Two bearings support the steel worm that swings a prosthetic thumb. They sit very close to the wheel it drives.

- Journal: 2.97 mm diameter, hardened and ground, up to 470 rpm both ways, greased.
- Thrust: up to 171 N, from a 4.2 mm collar on the worm against the bearing's inner end.
- Seat: an 8.0 mm bore in an aluminium housing, 3 mm long for each bearing.
- The inner ends stand 4.8 mm either side of the wheel's centre line.
- The wheel has a 7.7 mm tip radius, and its centre is 10.0 mm from the worm's axis. It must turn clear of both bearings.
- 500 a year.

At 4.8 mm from the centre line the wheel's teeth come within 3.98 mm of the worm's axis. A plain ring filling the 8 mm seat would touch them. A 0.9 mm chamfer at the inner end gives about 0.6 mm of clearance and leaves a flat face of 6.2 mm, wider than the 4.2 mm collar.

That face takes the worm's thrust, so no separate washer is needed: 171 N on 6.8 mm² is 25 MPa, modest for greased phosphor bronze.

The bore is 3.0 mm, for 0.03 mm of play. The outside is 7.98 mm, so the ring slides into its seat and is bonded; a press fit would close the small bore. A slight taper at the outer end removes the sharp edge. Each piece is turned, reamed and parted off in one chucking, which keeps bore and outside concentric.

The part in OpenSCAD (millimetres):

```openscad
// Rotator bush.

$fn = 96;

bond_fit = 0.02;
bearing_size = [3, 8, 3];

swing_bush_r = (bearing_size[1] - bond_fit) / 2;
swing_bush_relief = 0.9;  // the chamfer at its inner end passes the wheel's teeth by 0.6
swing_bush_profile = [
    [swing_bush_r - swing_bush_relief, 0],
    [swing_bush_r, swing_bush_relief],
    [swing_bush_r, bearing_size[2] - 0.4],
    [swing_bush_r - 0.15, bearing_size[2]]
];

// A solid turned about Z from [radius, z] corners.
module turned(profile) {
    rotate_extrude()
        polygon(profile);
}

turned(concat(
    [[bearing_size[0] / 2, 0]],
    swing_bush_profile,
    [[bearing_size[0] / 2, bearing_size[2]]]
));
```
